Two wheels, one above and one below, grip a table tennis ball and throw it. This part is the soft outer of one wheel.

- Wheel axes: 90 mm apart, the ball midway between them.
- Ball: 40.0 to 40.6 mm, 2.7 g, kept within about 0.9 mm of the wheel's middle plane. It should leave at 14 m/s or more, unmarked.
- Speed: up to 9,500 rpm.
- Wheel core, glass-filled nylon: a rim 41 mm across, 2 mm thick and 9 mm wide, on a web 2 mm thick. The web has ten 3 mm holes on a 33.6 mm circle.
- Room in the housing: 28 mm from the axis, 15 mm each side of the middle plane.
- It must never creep or come off the core.
- 20,000 a year.

Grip sets the diameter. At 52 mm, two wheels leave a gap of 38 mm, so each tyre and the ball share 1.0 to 1.3 mm of squeeze. The rim speed is π × 0.052 × 158 = 26 m/s, well above the ball's, since the ball slips while it is thrown.

Natural rubber of 40 Shore A grips well and is soft enough not to mark the ball. There are 5.5 mm of it over the rim. The tread is 14 mm wide; a 40 mm ball pressed in by 1 mm touches at most 2 × √(20² − 19²) = 12.5 mm.

At full speed the rubber pulls outward with a hoop stress of up to 930 × 26² = 0.63 MPa, and a stretched-on ring could lift. The tyre is therefore moulded on the primed core. It wraps the rim down to a 30 mm bore, which takes in all ten holes, and the rubber joins through them.

The part in CadQuery (millimetres):

```python
"""Tyre. 40 Shore A, bonded to the core."""

import cadquery as cq

WHEEL_D = 52
WHEEL_W = 14
CORE_D, CORE_RIM, CORE_HOLES, TYRE_BORE = 41, (2, 9), (16.8, 10, 3), 30  # the rim's thickness and width; circle, count and size of the holes that the rubber fills

# The tyre wraps the core's T rim and fills the holes under it.
core_r, (thick, wide) = CORE_D / 2, CORE_RIM
circle, count, d = CORE_HOLES
rim = [(core_r - thick - 0.05, 1), (core_r - thick + 0.05, wide / 2), (core_r - 0.08, wide / 2)]
holes = cq.Workplane("XY").polarArray(circle, 0, 360, count).circle(d / 2).extrude(wide / 2, both=True)
core = (
    cq.Workplane("XZ")
    .polyline([(0, -1), *[(x, -z) for x, z in rim], (core_r, 0), *rim[::-1], (0, 1)])
    .close()
    .revolve(360, (0, 0), (0, 1))
    .cut(holes)
)

r, half = WHEEL_D / 2, WHEEL_W / 2
tyre = (
    cq.Workplane("XZ")
    .moveTo(TYRE_BORE / 2 - 0.2, 0)
    .lineTo(TYRE_BORE / 2, -half)
    .lineTo(r - 1, -half)
    .tangentArcPoint((r, -half + 1), relative=False)
    .lineTo(r, half - 1)
    .tangentArcPoint((r - 1, half), relative=False)
    .lineTo(TYRE_BORE / 2, half)
    .close()
    .revolve(360, (0, 0), (0, 1))
    .cut(core)
)

result = tyre
```
